- Seals a round bearing housing into the well of a baking pan, and closes the gap between them to food.
- Datum: the well's floor, z upward.
- Well: 79.4 mm inside at the floor, opening 1° a side; corner radius 3.7 mm.
- Housing: 76.2 mm across, its underside held at z = 1.6 mm by metal stops, its top at z = 8.5 mm; lower edge radius 2.1 mm; side drafted 1.5° outward toward the top. The gap at the side is also about 1.6 mm.
- Three screw posts inside reach out to radius 30.2 mm.
- Vanes sweep at z = 10.2 mm and must not touch.
- The parts that clamp it yield at about 2 kN of total push.
- 180 °C for 50 minutes per bake, then washing; food contact.
- One per pan, 50,000 a year.

Two gaps meet at a corner, so one L-shaped ring seals both. Moulded food-grade silicone stands the oven and the washing.

Both legs are 2 mm thick in gaps of 1.6 mm: a 20% squeeze. The bore is 64 mm, outside the posts, so the screws stay on the dry side.

Rubber keeps its volume when squeezed and grows when hot. If it filled the corner it would have nowhere to go, and its push would climb toward the 2 kN limit. I therefore round its outer corner to R6.5 against the well's R3.7, which leaves it just under 1 mm thick there and free to bulge. I estimate a push of 0.8 kN cold and 1.6 kN at 180 °C, to be tested.

The lip is moulded to z = 7.8 mm, 0.7 mm below the housing's top. Squeezing lengthens it to roughly flush, clear of the vanes.

CAD program (FreeCAD, mm):

```python
"""Gasket. As moulded, and drawn upside down: z = 0 on the well's floor, with the lip and the food side toward -z. It seals on the floor and on the wall of the well; squeezed, it ends flush with the housing's top, clear of the vanes."""

from math import radians, tan
import FreeCAD as App
import Part
from FreeCAD import Vector

PAN_T = 1.8
WELL_EDGE_R = 5.5
CAP_D = 76.2
CAP_H = 8.5
CAP_DRAFT = 1.5
GASKET_BORE, GASKET_T, GASKET_ROOM = 64, 2, 1.6
GASKET_CORNER_R = 6.5  # rounder than the well's corner, which leaves room for the squeezed and heated rubber
GASKET_H = CAP_H - 0.7  # its lip is moulded short, and grows by the rest as it is squeezed
CAP_CORNER_R = WELL_EDGE_R - PAN_T - GASKET_ROOM


def slope(angle):
    return tan(radians(angle))


def circles(shape, radius):
    return [e for e in shape.Edges if isinstance(e.Curve, Part.Circle) and abs(e.Curve.Radius - radius) < 1e-5]


bore, cap, squeeze = GASKET_BORE / 2, CAP_D / 2, (GASKET_T - GASKET_ROOM) / 2
top = cap + (GASKET_H - GASKET_ROOM) * slope(CAP_DRAFT)
points = [
    Vector(bore, 0, squeeze),
    Vector(bore, 0, squeeze - GASKET_T),
    Vector(cap - squeeze, 0, squeeze - GASKET_T),
    Vector(top - squeeze, 0, -GASKET_H),
    Vector(top - squeeze + GASKET_T, 0, -GASKET_H),
    Vector(cap + GASKET_ROOM, 0, squeeze),
]
profile = Part.Face(Part.makePolygon(points + points[:1]))
gasket = profile.revolve(Vector(0, 0, 0), Vector(0, 0, 1), 360)
gasket = gasket.makeFillet(CAP_CORNER_R - squeeze, circles(gasket, cap - squeeze))
gasket = gasket.makeFillet(GASKET_CORNER_R, circles(gasket, cap + GASKET_ROOM))

result = gasket
Part.show(result)
```
